When a racing quadcopter lands upside down, something has to prop it up so that the motors can flip it over. That is this part's job.

It stands on a flat deck, held by the two M3 screws that also fix the deck to its posts. The screws are 22 mm apart across the craft; take the point midway between them as datum, x forward. Their heads are 5.7 mm across, and with 8 mm screws at least 4 mm must remain for the thread below the 2 mm deck.

The craft weighs 0.51 kg, with its centre of mass at x = -24 and its rear motors at x = -90. The tip should stand at least 30 mm above the deck. A camera hood leans forward from x = 2.6 on the centre line. An aerial lead must be tied to the part. It hits the ground hard and often. Make 400 a year.

Repeated hard landings call for a part that bends and recovers, so it is TPU of 95 Shore A. It is injection moulded upright, and two side slides form the blade.

The blade rises 34.4 mm and sweeps back to a tip about 13 mm behind the screws. That is still 11 mm ahead of the centre of mass, so an inverted craft that settles backwards rests on the fin and its rear end with the front raised. It can also settle forwards: with the battery under the frame, the centre of mass is then some 70 mm above the tip, and a lean of atan(11 / 70) = 9° carries it past the tip, well before the front propellers touch the ground. The fin does not hold the front up in that case, but the rear motors are raised instead and can flip the craft over its nose. The blade is broad at the foot and thins towards the tip. Its nose stays behind x = 0 on the centre line, clear of the camera hood.

Two lugs, 2.4 mm thick, take the screws, and their upper faces rise into the blade in a curve. The heads are sunk 0.8 mm, which leaves 1.6 mm of TPU under them and 4.4 mm of screw for the thread. Soft lugs hold little screw tension, so these screws need thread locker. A cross hole low in the blade takes the cable tie.

CAD program (build123d, mm):

```python
"""Fin. Props the craft up when it lies on its back, so that it can flip itself over."""

from build123d import *

POST_X, POST_Y = 24, 11
M3_CLEAR = 3.1
FIN_ROWS = [(0, -11.1, -4.4, 1.4, 2, 1.4, 5.3, 5), (5, -11.1, -4.7, 0.9, 2, 1.3, 4.7, 4.5), (10, -11, -5.3, -0.8, 2, 1.4, 4, 3.9),
            (15, -10.8, -6.2, -3.2, 2, 1.7, 3.1, 3), (20, -10.9, -7.3, -5.2, 1.9, 2.1, 2.4, 2.3), (25, -11.3, -8.6, -7.1, 1.7, 1.9, 2, 1.9),
            (30, -12.1, -10, -8.8, 1.4, 1.6, 1.7, 1.6), (35, -13.1, -11.1, -10, 1, 1.3, 1.4, 1.3)]
FIN_EDGE_R = 0.4
FIN_TIP = [(-14, 34.4, 0), (-12.7, 34.4, 0.6), (-9.4, 32, 2), (-8, 29, 0), (-7, 37, 0), (-14, 37, 0)]  # what is cut off the blade: x, height
FIN_FRONT = [(-0.5, 0, 1), (-1.8, 2, 1.5), (3.7, 8.4, 3)]  # a rib between two hollows; the left half
FIN_FOOT = [*FIN_FRONT, (3.4, 14.8, 3.5), (-7, 13.2, 1), (-4.4, 7.5, 4), (-4.4, 2, 0)]
FIN_HEEL = [(-3, 7.5, 0), (-7, 3.3, 6), (-11.5, 1.6, 1.5)]  # the shelf under the flutes
LUG_T, LUG_SINK, LUG_SINK_D = 2.4, 0.8, 5.9
SADDLE = [(16, LUG_T, 0), (7.2, LUG_T, 6), (2.6, 6.2, 3)]  # the lugs rise into the blade: y, height
TIE_HOLE = [(-8.8, 2.6, 1), (-5.1, 2.6, 1), (-5.3, 4.8, 1.2), (-6.9, 5.6, 1), (-8.5, 4.8, 1.2)]  # x, height
SLEEVES = [(0, POST_Y), (0, -POST_Y)]


def rounded(corners):
    """The face inside a ring of corners (x, y, radius)."""
    with BuildSketch() as sketch:
        with BuildLine():
            FilletPolyline([c[:2] for c in corners], radius=[c[2] for c in corners], close=True)
        make_face()
    face = sketch.face()
    return face if face.normal_at().Z > 0 else -face


def both_sides(half):
    """Corners mirrored about the x axis."""
    return half + [(x, -y, r) for x, y, r in half[::-1] if y]


def both_ends(half):
    """Corners mirrored about the y axis."""
    return half + [(-x, y, r) for x, y, r in half[::-1] if x]


with BuildPart() as blade:
    # A broad nose, a crease on each flank, and behind it a hollow flute that runs into the round tail
    for z, tail, crease, nose, at_tail, at_flute, at_crease, at_nose in FIN_ROWS:
        with BuildSketch(Plane.XY.offset(z)):
            with BuildLine():
                Bezier((crease, at_crease), (nose, at_nose), (nose, at_nose), (nose, 0))
                Bezier((crease, at_crease), ((3 * crease + tail) / 4, at_flute), ((crease + tail) / 2, at_tail), (tail, at_tail), (tail, 0))
                mirror(about=Plane.XZ)
            make_face()
    loft()
    with BuildSketch():
        add(rounded(both_sides([*FIN_FRONT[:-1], (*FIN_FRONT[-1][:2], 0), (POST_X, POST_Y, 0)])))
    extrude(amount=FIN_ROWS[-1][0], mode=Mode.SUBTRACT)
with BuildPart() as heel:
    with BuildSketch():
        add(rounded(both_sides(FIN_HEEL)))
    extrude(amount=LUG_T)
    fillet(heel.edges().group_by(Axis.Z)[-1], FIN_EDGE_R)
with BuildPart() as fin:
    with BuildSketch():
        add(rounded(both_sides(FIN_FOOT)))
    extrude(amount=SADDLE[-1][1] + 1)
    with BuildSketch(Plane.YZ):
        add(rounded(both_ends(SADDLE[::-1] + [(SADDLE[0][0], 2 * SADDLE[-1][1], 0)])))
    extrude(amount=POST_X, both=True, mode=Mode.SUBTRACT)
    rim = fin.edges().filter_by(Axis.X, reverse=True).filter_by(Axis.Z, reverse=True)
    fillet(rim.filter_by_position(Axis.Z, LUG_T / 2, 2 * SADDLE[-1][1]), FIN_EDGE_R)
    add([heel, blade])
    with BuildSketch(Plane.XZ):
        add(rounded(FIN_TIP))
        add(rounded(TIE_HOLE))
    extrude(amount=POST_Y / 2, both=True, mode=Mode.SUBTRACT)
    with Locations(*[(x, y, LUG_T) for x, y in SLEEVES]):
        CounterBoreHole(M3_CLEAR / 2, LUG_SINK_D / 2, LUG_SINK)

result = fin.part
```
